Design the nut that moves a slide along a stainless M8 x 1 screw. Zero is where the screw's axis crosses the slide's front face.

The face has two M3 threads 13 mm above the axis, 8 mm apart, in a wall 5.5 mm thick. Behind the face the slide's underside is 8 mm above the axis, and a fixed floor lies 8 mm below it. The screw's far end is free: at the outer stop it ends 15 mm behind the face, and at the inner stop its thread begins 41.5 mm behind it.

A second nut takes up the play. It fills 30.8 to 37.8 mm behind the face, and its wave spring, 12.6 mm wide and 0.8 mm high, pushes forward on your nut with 15 N. The drive peaks at 100 N. Vacuum, greased. One per stage, 30 a year.

A nut flush with the slide's face would run off the screw at the outer stop. So this one has a tail that reaches 30 mm back under the slide, with 16 mm of thread at its end. At the outer stop about 1 mm of that overruns the screw's tip, which leaves ample thread. In front of it the hole opens to 8.6 mm and clears the screw.

The tail's flat rear face backs the spring. The tail stands 0.5 mm under the slide and 1 mm over the floor.

A 14 mm thick front plate takes two sunk M3 screws. A 100 N pull at the axis tips the plate about its top edge, 4 mm above the screws: 100 x 17 / 4 = 425 N, or 213 N a screw.

It is milled from one block of phosphor bronze, which runs well on stainless steel.

The model, in FreeCAD:

```python
"""X nut. The brief's zero lies at (176, 0, -105) here; x points forward out of the slide's face, and z up."""

import FreeCAD as App
import Part
from FreeCAD import Vector

XM = Vector(-1, 0, 0)
CLEAR = {2: 2.4, 2.5: 2.9, 3: 3.4, 4: 4.5, 5: 5.5, 6: 6.6}
HEAD = {2: 3.8, 2.5: 4.5, 3: 5.5, 4: 7, 5: 8.5, 6: 10}
RAIL = 8
RAIL_GAP = 2
INNER_RAIL = RAIL + RAIL_GAP
X_RAIL_Y = 55
SPUR_M = 1
SUN_TEETH = 20
X_IDLER_TEETH = 85
X_IDLER = (0, -SPUR_M * (SUN_TEETH + X_IDLER_TEETH) / 2)
X_SCREW = (0, 2 * X_IDLER[1])
X_SCREW_D = 8
CAR_X = (64, 176)
CAR_KEEL = (X_RAIL_Y - INNER_RAIL - RAIL / 2, -97)
X_NUT_X, X_NUT_Y, X_NUT_Z, X_NUT_TAIL, X_NUT_THREAD = (CAR_X[1], 190), 10, (-112, -88), 146, 16
X_NUT_SCREWS = [(CAR_X[1], y, -92) for y in (-4, 4)]


def both(half):
    return (-half, half)


def block(xs, ys, zs):
    return Part.makeBox(xs[1] - xs[0], ys[1] - ys[0], zs[1] - zs[0], Vector(xs[0], ys[0], zs[0]))


def holes(points, way, *steps):
    """Stepped holes that start at the points and run along way; a step is a diameter and its depth."""
    return [Part.makeCylinder(d / 2, depth, Vector(*p), way) for p in points for d, depth in steps]


def counterbored(points, way, d, depth, sunk):
    return holes(points, way, (CLEAR[d], depth), (HEAD[d] + 0.5, sunk))


nut = block(X_NUT_X, both(X_NUT_Y), X_NUT_Z)
nut = nut.fuse(block((X_NUT_TAIL, X_NUT_X[0]), both(X_NUT_Y), (X_NUT_Z[0], CAR_KEEL[1] - 0.5))).removeSplitter()
nut = nut.cut(holes([(X_NUT_X[1], *X_SCREW)], XM, (X_SCREW_D, X_NUT_X[1] - X_NUT_TAIL), (X_SCREW_D + 0.6, X_NUT_X[1] - X_NUT_TAIL - X_NUT_THREAD)))  # M8 x 1 in the tail
nut = nut.cut(counterbored([(X_NUT_X[1], y, z) for _, y, z in X_NUT_SCREWS], XM, 3, X_NUT_X[1] - X_NUT_X[0], 3.2))

result = nut.removeSplitter()
Part.show(result)
```
